A magnet carrier in our pump's inlet is screwed up or down to its best height, and then has to stay exactly there for five years. This part fixes it. The carrier is 304 steel with an M30 x 0.75 thread and stands 1.75 to 3.25 mm out of a flat hub face, 30 to 36 mm in diameter; its top edge has a 0.5 mm chamfer. While the part is tightened from above, a bar in a slot across the carrier's end keeps it from turning. Magnetic forces push the carrier up or down with as much as 160 N, and it must not move within its thread play. A screen fitted later hangs 3.3 mm above the hub face. Gas enters the blades outside 50 mm diameter, so stay within that. No lubricant is allowed; high vacuum, 90 °C bake. Quantity: 600 a year.

Tightened against the hub, a nut pulls the carrier onto one side of its thread, so a force that changes direction finds no play to take up. It is turned from 6061-T6, since a steel nut on the dry steel thread could seize.

It is 3 mm thick, which leaves 0.3 mm under the screen. At the carrier's lowest setting 1.25 mm of full thread engages. Even 1,000 N of clamping, six times the 160 N, then shears 0.5 x π x 29.5 x 1.25 = 58 mm² with 17 MPa.

Four 2.5 mm holes on a 35 mm circle take a pin key. The key works round the carrier and leaves its slot free for the bar, where a spanner on the nut's edge would have to reach down into the inlet. The holes lie midway between thread and rim, with 1.25 mm of metal on either side. That makes the nut 40 mm across, well inside the blades' 50 mm.

The part in OpenSCAD (millimetres):

```openscad
// Lock nut.

$fn = 96;

CARRIER_THREAD = [30, 0.75];
LOCK_NUT = [20, 3];
KEY_HOLE = 2.5;
CHAMFER = 0.3;
eps = 0.01;

function around(r, angles) = [for (a = angles) [r * sin(a), -r * cos(a)]];

KEY_HOLES = around(17.5, [0:90:270]);

difference() {
    rotate_extrude()
        polygon([
            [CARRIER_THREAD[0] / 2, 0],
            [LOCK_NUT[0] - CHAMFER, 0],
            [LOCK_NUT[0], CHAMFER],
            [LOCK_NUT[0], LOCK_NUT[1] - CHAMFER],
            [LOCK_NUT[0] - CHAMFER, LOCK_NUT[1]],
            [CARRIER_THREAD[0] / 2, LOCK_NUT[1]]
        ]);
    for (p = KEY_HOLES)
        translate([p[0], p[1], -eps])
            cylinder(h = LOCK_NUT[1] + 2 * eps, d = KEY_HOLE);
}
```
